Background: a rotary spool throttles oil in the aluminium valve block of a prosthetic knee. Aluminium would wear under it, so the spool needs a liner.

Heights from the floor of the block's bore:
- block bore: 8.00 mm, open at the top; the oil leaves by a 4.2 mm hole in its floor;
- spool: 5.984 mm across, 19.6 mm to its top, turning 110° back and forth at each step. It carries an O-ring at 13.25 and is put in from above;
- oil holes in the block: 2.5 mm, crossing the bore at 3.6 and at 7.6;
- a 1.5 mm stop pin, parallel to the oil holes, entering from one side at 16.4;
- motor nose: comes down to 23.6.

Oil at 150 bar, with peaks of 220, must not creep between liner and block from hole to hole, from cold up to 80 °C. Two per knee, 2,000 a year.

The liner must be hard inside and tight outside. I turn it from 100Cr6, drill it, harden it, grind the outside and hone the bore to 6 mm. The wall is 1 mm.

No room is left for seals between the oil holes, so the press fit has to seal. The outside is 8.035 mm. At 80 °C the aluminium bore outgrows the steel by about 0.0055 mm, and 0.029 mm of interference remain. Pressing in closes the bore slightly, so each sleeve is lapped to its spool afterwards.

Two 2.5 mm holes go right through at 3.6 and 7.6, in line with the block's. A 1.6 mm hole on one side lets the stop pin pass, and the pin keeps the ports in line.

The sleeve is 19.6 mm long, level with the spool and 4 mm short of the motor. Its lower end is tapered outside for pressing in; its upper end is tapered inside, to lead in the spool's O-ring. Further down, the ring is squeezed past the pin hole and bulges into it by up to about 0.2 mm, where a sharp inner edge could cut it. That edge therefore has a radius of 0.2 mm, measured after honing, before the sleeve is pressed in.

CAD program (FreeCAD, mm):

```python
"""Valve sleeve. The floor of the block's bore lies at Z = 8.4. Its ports stand in line with the block's, kept so by the stop pin. Pressing in closes its bore by 0.01; it is then lapped to its spool"""

import FreeCAD as App
import Part
from FreeCAD import Vector

SPOOL_D = 6
SLEEVE_D, SLEEVE_Z, SLEEVE_PRESS = 8, (8.4, 28), 0.035  # the hardened sleeve in which a spool turns; its press fit seals the ports
METER_D = 2.5
METER_Z = 12
BALANCE_Z = 16
TANG_Z = 24
STOP_PIN = (1.5, 12)
X, Y, Z = Vector(1, 0, 0), Vector(0, 1, 0), Vector(0, 0, 1)


def turned(outline):
    """A body of revolution about Z. Points are (radius, height)."""
    points = [Vector(r, 0, z) for r, z in [*outline, outline[0]]]
    return Part.Face(Part.makePolygon(points)).revolve(Vector(0, 0, 0), Z, 360)


STOP_PIN_Z = TANG_Z + STOP_PIN[0] / 2 + 0.05
SLEEVE_R = (SLEEVE_D + SLEEVE_PRESS) / 2
VALVE_SLEEVE = [(SPOOL_D / 2, SLEEVE_Z[0]), (SLEEVE_R - 0.25, SLEEVE_Z[0]), (SLEEVE_R, SLEEVE_Z[0] + 0.8), (SLEEVE_R, SLEEVE_Z[1]), (SPOOL_D / 2 + 0.3, SLEEVE_Z[1]), (SPOOL_D / 2, SLEEVE_Z[1] - 0.8)]
SLEEVE_PIN_HOLE = STOP_PIN[0] + 0.1
PIN_HOLE_EDGE_R = 0.2  # at the bore, where the spool's O-ring is squeezed past; measured after honing

bush = turned(VALVE_SLEEVE)
for z in (METER_Z, BALANCE_Z):
    bush = bush.cut(Part.makeCylinder(METER_D / 2, 2 * SLEEVE_D, Vector(0, -SLEEVE_D, z), Y))

# the pin hole goes through one wall only
bush = bush.cut(Part.makeCylinder(SLEEVE_PIN_HOLE / 2, SLEEVE_R + 1, Vector(0, SLEEVE_R + 1, STOP_PIN_Z), -Y))
pin_hole_edge = [
    e for e in bush.Edges
    if abs(e.CenterOfMass.z - STOP_PIN_Z) < 0.1 and SPOOL_D / 2 - 0.2 < e.CenterOfMass.y < SPOOL_D / 2
]
bush = bush.makeFillet(PIN_HOLE_EDGE_R, pin_hole_edge)

result = bush
Part.show(result)
```
